Our drone's video antenna screws onto a bulkhead socket with a 1/4-36 thread (6.35 mm), and this part holds that socket behind the tail. The antenna should point rearward, 30 to 40 degrees above level.

Datum: centre of the body's top plate, on its upper face, X toward the tail. Two M3 × 10 screws at X 42.5, Y ±9.5 are free to hold the part. They pass through the 2 mm plate and need at least 5 mm of thread below it. The plate ends at X 47.5. A notch in that edge, 14 mm wide and centred, lets the battery lead down, and at least 10 mm of its width must stay open.

Keep the part ahead of X 85, so that the propeller guards meet a wall first. It carries only the antenna, but it will get snagged in handling. It may see 50 °C, and we cannot print rubber.

Two ears, a bridge and a sloping tab do the job in one PETG print. The ears are 2.8 mm thick, so the screws keep 10 − 2 − 2.8 = 5.2 mm of thread. They stand 12.2 mm apart and join only at X 48, behind the plate's edge, so the battery lead can drop between them.

From the bridge a 3 mm tab slopes down at 55 degrees, which points the antenna 35 degrees above level. The tab is 13.5 mm long and narrows to 10 mm at its rounded tip, ending near X 62, well inside the guards. The socket's hole is drawn at 6.7 mm, because printed holes come out about 0.2 mm small.

Ears and bridge share one flat upper face, so the part prints upside down on it, and the tab rises steeply enough to need no support. The layers cross the tab, however, so it would snap rather than bend.

The ears give way before the tab does. Together they are about 12 mm wide, so their section modulus is 12 × 2.8² / 6 = 15.7 mm³, against 35 mm³ at the tab's root. At 45 MPa they yield at 0.71 Nm, which is about 11 N up or down at the tip of a 60 mm antenna. Ears of 1.8 mm would have only 6.5 mm³ and yield at 0.29 Nm, or 4 to 5 N. Ears over 3 mm would leave the screws less than 5 mm of thread. A hard snag will still break the part, and without a rubbery plastic I accept that.

CAD program (FreeCAD, mm):

```python
"""Antenna holder. Two ears, a bridge behind the top plate, and a tab that slopes down with the antenna socket's hole."""

import FreeCAD as App
import Part
from FreeCAD import Vector
from math import cos, radians, sin

BAR_PITCH = 85               # between the plate's front and rear screws, with the datum midway
POST_TRACK = 19              # between the two screws that hold the part
PRINTED_M3 = 3.4
HOLDER_T, HOLDER_W = 2.8, 23.5    # over 3 thick, the M3 x 10 screws would lack thread
HOLDER_EAR_D, HOLDER_R = 6.8, 1
BRIDGE_X, FOLD_X = 48, 54.5
BRIDGE_T = 3
ANTENNA_SLOPE = 55
ANTENNA_TAB_L, ANTENNA_TIP_W, ANTENNA_TIP_R = 13.5, 10, 2.5
SMA_D, SMA_AT = 6.7, 6.8     # SMA bulkhead socket, 1/4-36: 6.5 as printed
BAR_Y = BAR_PITCH / 2
POST_X = POST_TRACK / 2
SIDES = (1, -1)


def corners_at(solid, *points):
    """The upright edges of a solid that stand at these points."""
    return [e for e in solid.Edges
            if any(abs(e.CenterOfMass.x - x) < 1e-4 and abs(e.CenterOfMass.y - y) < 1e-4 for x, y in points)]


def both_sides(*points):
    """Points and their mirror images across the X axis."""
    return [(x, side * y) for x, y in points for side in SIDES]


def outline(*points):
    """A polygon that is symmetric about the X axis, from the corners of its upper half."""
    return [*points, *((x, -y) for x, y in reversed(points) if y)]


def slanted(start, angle, along, across=0):
    """The point so far along and to the left of a line that leaves start at this angle."""
    a = radians(angle)
    return start[0] + along * cos(a) - across * sin(a), start[1] + along * sin(a) + across * cos(a)


def prism(points, direction):
    """The solid that a closed polygon sweeps along a vector."""
    return Part.Face(Part.makePolygon([*points, points[0]])).extrude(direction)


fold = (FOLD_X, HOLDER_T)
slope = App.Placement(Vector(FOLD_X, 0, HOLDER_T), App.Rotation(Vector(0, 1, 0), ANTENNA_SLOPE))
posts = both_sides((BAR_Y, POST_X))

ears = [Part.makeCylinder(HOLDER_EAR_D / 2, HOLDER_T, Vector(x, y, 0)) for x, y in posts]
inner = POST_X - HOLDER_EAR_D / 2
plate = prism([Vector(x, y, 0) for x, y in outline(
    (FOLD_X - BRIDGE_T, HOLDER_W / 2), (BRIDGE_X, HOLDER_W / 2), (BAR_Y, POST_X + HOLDER_EAR_D / 2),
    (BAR_Y, inner), (BRIDGE_X, inner))], Vector(0, 0, HOLDER_T))
plate = plate.makeFillet(HOLDER_R, corners_at(plate, *both_sides((BRIDGE_X, inner))))

bridge = prism([Vector(x, -HOLDER_W / 2, z) for x, z in (
    (BRIDGE_X, HOLDER_T), (BRIDGE_X, 0), slanted(fold, -ANTENNA_SLOPE, BRIDGE_T / 2, -BRIDGE_T),
    slanted(fold, -ANTENNA_SLOPE, BRIDGE_T / 2), fold)], Vector(0, HOLDER_W, 0))

tip = (ANTENNA_TAB_L, ANTENNA_TIP_W / 2)
tab = prism([Vector(x, y, -BRIDGE_T) for x, y in outline(tip, (BRIDGE_T / 2, HOLDER_W / 2))], Vector(0, 0, BRIDGE_T))
tab = tab.makeFillet(ANTENNA_TIP_R, corners_at(tab, *both_sides(tip)))
tab = tab.cut(Part.makeCylinder(SMA_D / 2, BRIDGE_T + 2, Vector(SMA_AT, 0, -BRIDGE_T - 1)))
tab = tab.transformed(slope.toMatrix())

holder = plate.multiFuse([*ears, bridge, tab]).removeSplitter()
for x, y in posts:
    holder = holder.cut(Part.makeCylinder(PRINTED_M3 / 2, HOLDER_T + 2, Vector(x, y, -1)))

result = holder
Part.show(result)
```
